Hold a submersible pump by its plain round motor body, 150 mm in diameter, which may not be drilled. The pump's axis lies 145 mm from a flat, 50 mm thick plastic plate, which has two 9 mm holes at each support, 25 mm to either side of the axis. Two supports stand 140 mm apart along the pump. It weighs 44 kg and hangs below the plate during a crane lift; with a snatch one support may have to take 870 N alone. The motor's torque peaks at 24 N m. The pump must come out for service. Sea water; eight supports a year.

A slit collar grips the smooth body by friction and lets go by one screw. I mill ring and leg in one piece from 6061 plate, 25 mm thick, and hard anodise it against the sea; eight a year do not pay for a casting.

The bore is 150.1 mm, so the collar slides on, helped by 1 mm chamfers, until an M8 pinch screw narrows the 6.5 mm slit. The torque needs 24/0.075 = 320 N of grip. With the ring drawn tight by 1 kN, friction gives 0.15 × 2π × 1,000 = 940 N.

The ring's wall is 14 mm. The leg is 80 mm wide and runs straight to the plate, with two M8 threads in its foot, 22 mm deep. Screws from beyond the plate pull on them with 435 N each in the worst lift. As the threads are in the collar, no nuts have to be held between plate and pump.

The part in build123d (millimetres):

```python
"""Pump collar, about the pump's axis, which is z. Its foot meets the plate at y = -145; in a lift that side is up."""

import math
from build123d import *

PITCH = {3: 0.5, 4: 0.7, 5: 0.8, 6: 1, 8: 1.25, 10: 1.5, 12: 1.75, 16: 2, 18: 2.5}  # ISO coarse threads
CLEAR = {3: 3.4, 4: 4.5, 5: 5.5, 6: 6.6, 8: 9, 10: 11, 12: 13, 16: 17}  # clearance holes
TUBE = 50
FRAME_Z = 190
RIB_IN = FRAME_Z + TUBE / 2
COLLAR_T, COLLAR_WALL, COLLAR_LUG, COLLAR_SLIT, PINCH_OUT = 25, 14, (38, 32), 6.5, 26
COLLAR_PLAY, COLLAR_LEAD = 0.1, 1  # until its screw draws it shut
FOOT_HALF = 40
FOOT_SCREW = 25
PUMP_Z = 70
PUMP_D = 150
Y = Vector(0, 1, 0)
Z = Vector(0, 0, 1)
ON = (Align.CENTER, Align.CENTER, Align.MIN)
CUT = Mode.SUBTRACT


def at(origin, way=Z, x=None):
    return Location(Plane(origin=Vector(origin), x_dir=x, z_dir=way))


def drill(mouths, way, d, depth, mode=CUT):
    """Plain holes that start at the mouths and run the given way."""
    with Locations(*[at(mouth, way) for mouth in mouths]):
        Cylinder(d / 2, depth, align=ON, mode=mode)


def blind(mouths, way, d, depth):
    """Drilled holes that end in the drill's point."""
    drill(mouths, way, d, depth)
    with Locations(*[at(Vector(mouth) + Vector(way) * depth, way) for mouth in mouths]):
        Cone(d / 2, 0, 0.3 * d, align=ON, mode=CUT)


def tap(mouths, way, d, depth):
    """Blind tapped holes, drilled three pitches deeper than their thread."""
    drill(mouths, way, d, depth)
    blind([Vector(mouth) + Vector(way) * depth for mouth in mouths], way, round(d - PITCH[d] + 0.01, 1), 3 * PITCH[d])


bore = PUMP_D
legs = [RIB_IN - PUMP_Z]
half = FOOT_HALF
screw = FOOT_SCREW

radius, (lug, jaws) = bore / 2, COLLAR_LUG
with BuildPart() as clamp:
    with BuildSketch() as side:
        Circle(radius + COLLAR_WALL)
        with Locations((0, -legs[0])):
            Rectangle(2 * half, sum(legs), align=(Align.CENTER, Align.MIN))
        Rectangle(radius + lug, jaws, align=(Align.MIN, Align.CENTER))
        fillet([v for v in side.vertices() if abs(math.hypot(v.X, v.Y) - radius - COLLAR_WALL) < 0.01 and abs(v.Y) > 1 and v.X < radius], 6)
        Circle(radius + COLLAR_PLAY / 2, mode=CUT)
    extrude(amount=COLLAR_T / 2, both=True)
    chamfer([e for e in clamp.edges().filter_by(GeomType.CIRCLE) if e.is_closed], COLLAR_LEAD)
    Box(radius + lug, COLLAR_SLIT, COLLAR_T, align=(Align.MIN, Align.CENTER, Align.CENTER), mode=CUT)
    fillet([e for e in clamp.edges().filter_by(Axis.Z) if abs(abs(e.center().Y) - jaws / 2) < 0.01 and e.center().X < radius + lug - 1], 6)
    drill([(radius + PINCH_OUT, jaws / 2, 0)], -Y, CLEAR[8], jaws / 2)
    drill([(radius + PINCH_OUT, 0, 0)], -Y, 8, jaws / 2)
    for leg, way in zip(legs, (1, -1)):
        tap([(k * screw, -way * leg, 0) for k in (-1, 1)], Y * way, 8, 22 if leg - radius > 30 else 14)

result = clamp.part
```
